Design the right-handed propeller for a flooded thruster; 150 a year. It gives 45 N at 3,600 rpm from a motor rated 0.35 N m.

Datum: motor axis z, positive toward the inlet. The motor's rotor is a drum 35 mm in diameter from z -8 to 14.5. Its closed end, at z -8, has two M3 threads on a 10 mm radius and two 4 mm flushing holes at right angles to them, on the same radius. A fixed hub, 40 mm in diameter, starts at z 16. Behind the propeller, a 40 mm tail cone seats at z -11 and needs centring: its socket is 35.4 mm wide and 1.2 mm deep. The same two screws hold both.

The duct round the blades has a radius of 39.3 mm at z 0 and narrows by 1° toward the outlet. Expect sand and weed, in fresh and salt water. Crews change it on the quay.

Twisted blades on a thin cup suit powder printing: PA12 needs no tool, and 150 a year wouldn't repay one. It is tough enough for sand and doesn't corrode.

The cup slides over the drum with 0.2 mm play a side. It is 40 mm outside, flush with the fixed hub, and ends at z 15, 1 mm short of it. The end wall is 3 mm, with holes for the two screws and the flushing water. A step 35 mm wide and 1.5 mm high centres the tail cone.

The water must leave at √(45 / (1,025 × 0.00328)) = 3.7 m/s through the ring between hub and tips. A pitch of 70 mm at 60 turns a second advances 4.2 m/s, which leaves some slip.

Three blades reach 76 mm in diameter, so the gap to the duct is about 1.3 mm. They thin from about 2.8 mm at the hub to 1.6 mm at the tips. With 15 N on each, 10 mm out from the hub, the root sees about 6 MPa, well within PA12.

The model, in FreeCAD:

```python
"""Right propeller."""

import math

import FreeCAD as App
import Part
from FreeCAD import Vector

CLEARANCE = {2.5: 2.9, 3: 3.4, 4: 4.5, 5: 5.5}  # ISO 273, medium
HUB_R, HUB_BORE_R, PRINT_PLAY = 20, 17.5, 0.2  # the play is a side's
BASE_BACK = 16
RING_D = 35
ROTOR_BACK = -8
ROTOR_HOLES_R = 10
FLUSH_HOLE = 4
PROP_D, PROP_WALL, BLADES, BLADE_PITCH = 76, 3, 3, 70
BLADE_ROWS = [(15, 17, 3), (23, 25, 2.6), (31, 31, 2), (40, 29, 1.5)]  # radius, chord, thickness
TAIL_BASE = ROTOR_BACK - PROP_WALL
TAIL_STEP = 1.5
ORIGIN, AXIS_Z = Vector(0, 0, 0), Vector(0, 0, 1)


def half_section(points):
    """Half of a turned piece, through its axis z. points: (radius, z)."""
    corners = [Vector(r, 0, z) for r, z in points]
    return Part.Face(Part.makePolygon(corners + corners[:1]))


def blade_section(r, chord, thickness, angle):
    """A slot across the x axis at radius r, its chord turned by angle (radians) from y."""
    centre = Vector(r, 0, 0)
    along = Vector(0, math.cos(angle), math.sin(angle))
    across = Vector(0, -math.sin(angle), math.cos(angle)) * (thickness / 2)
    end = along * ((chord - thickness) / 2)
    tip = along * (chord / 2)
    return Part.Wire([
        Part.LineSegment(centre - end - across, centre + end - across).toShape(),
        Part.Arc(centre + end - across, centre + tip, centre + end + across).toShape(),
        Part.LineSegment(centre + end + across, centre - end + across).toShape(),
        Part.Arc(centre - end + across, centre - tip, centre - end - across).toShape(),
    ])


def drill(d, depth, angle):
    hole = Part.makeCylinder(d / 2, depth, Vector(ROTOR_HOLES_R, 0, ROTOR_BACK - depth))
    return hole.rotated(ORIGIN, AXIS_Z, angle)


def propeller(hand):
    sections = [
        blade_section(r, chord, thickness, hand * math.atan(BLADE_PITCH / (2 * math.pi * r)))
        for r, chord, thickness in BLADE_ROWS
    ]
    blade = Part.makeLoft(sections, True, False, False, 8)
    # the cylinder's seam is turned away from the blade
    envelope = Part.makeCylinder(PROP_D / 2, PROP_D, Vector(0, 0, -PROP_D / 2)).rotated(ORIGIN, AXIS_Z, 180)
    blade = blade.common(envelope)

    hub = half_section([
        (0, TAIL_BASE),
        (HUB_BORE_R - 0.3, TAIL_BASE),
        (HUB_BORE_R, TAIL_BASE + 0.3),
        (HUB_BORE_R, TAIL_BASE + TAIL_STEP),
        (HUB_R, TAIL_BASE + TAIL_STEP),
        (HUB_R, BASE_BACK - 1),
        (0, BASE_BACK - 1),
    ]).revolve(ORIGIN, AXIS_Z, 360)
    part = hub.multiFuse([blade.rotated(ORIGIN, AXIS_Z, 60 + i * 360 / BLADES) for i in range(BLADES)])

    bore = half_section([
        (0, ROTOR_BACK),
        (RING_D / 2 + PRINT_PLAY, ROTOR_BACK),
        (RING_D / 2 + PRINT_PLAY, BASE_BACK - 1.5),
        (RING_D / 2 + 0.7, BASE_BACK - 1),
        (0, BASE_BACK - 1),
    ]).revolve(ORIGIN, AXIS_Z, 360)
    part = part.cut(bore)

    for angle in (0, 180):
        part = part.cut(drill(CLEARANCE[3], PROP_WALL, angle))
        part = part.cut(drill(FLUSH_HOLE, PROP_WALL, angle + 90))
    return part


result = propeller(1)
Part.show(result)
```
